People open a wide drawer by a bar held in front of it on two round posts, and this brief is for the bar. The posts are 10 mm in diameter and stand 128 mm apart, 64 mm either side of the bar's middle; each ends in a flat shoulder 23.5 mm from the drawer front, from which a knurled spigot 6.3 mm in diameter projects another 5.5 mm. A hand may pull with 200 N anywhere along the bar, even at its tip, fingers need at least 18 mm behind it, and 20,000 are made each year for indoor use.

A 12 mm round bar, 200 mm long, fits the hand and needs little machining. Free-cutting steel 11SMnPb30 suits turned ends and bored seats. Tumbling and 8 µm of nickel finish it.

Each post gets a flat seat 10.2 mm wide, 2.5 mm from the bar's axis. The bar is still 10.9 mm wide there, so the post's shoulder bears all round. The axis then lies 26 mm from the drawer and leaves 20 mm for fingers.

Below the seat, a 6 mm socket, 6 mm deep, takes the knurled spigot as a press fit. It stops 2.5 mm short of the bar's front, which stays unbroken.

The worst pull is at the tip, 36 mm outside a post: 200 × 36 = 7,200 N·mm on about 67 mm³ of section modulus at the seat, or 108 MPa. It also puts 200 × 164 / 128 = 256 N on that press fit, to be proved by test. The ends have 1.5 mm chamfers for the hand.

The part in CadQuery (millimetres):

```python
"""Handle bar. The origin is at its middle, on its axis; +Z points to the drawer front, 26 mm away."""

import cadquery as cq

BAR_D = 12
BAR_L = 200
BAR_CHAMFER = 1.5
POST_PITCH = 128
SEAT_D, SEAT_UP, SOCKET_D, SOCKET_L = 10.2, 2.5, 6, 6
POST_XS = (-POST_PITCH / 2, POST_PITCH / 2)

bar = (
    cq.Workplane("YZ")
    .circle(BAR_D / 2)
    .extrude(BAR_L / 2, both=True)
    .edges("%CIRCLE")
    .chamfer(BAR_CHAMFER)
)

posts = cq.Workplane("XY", origin=(0, 0, SEAT_UP)).pushPoints([(x, 0) for x in POST_XS])
seats = posts.circle(SEAT_D / 2).extrude(BAR_D, combine=False)
sockets = posts.circle(SOCKET_D / 2).extrude(-SOCKET_L, combine=False)

result = bar.cut(seats).cut(sockets)
```
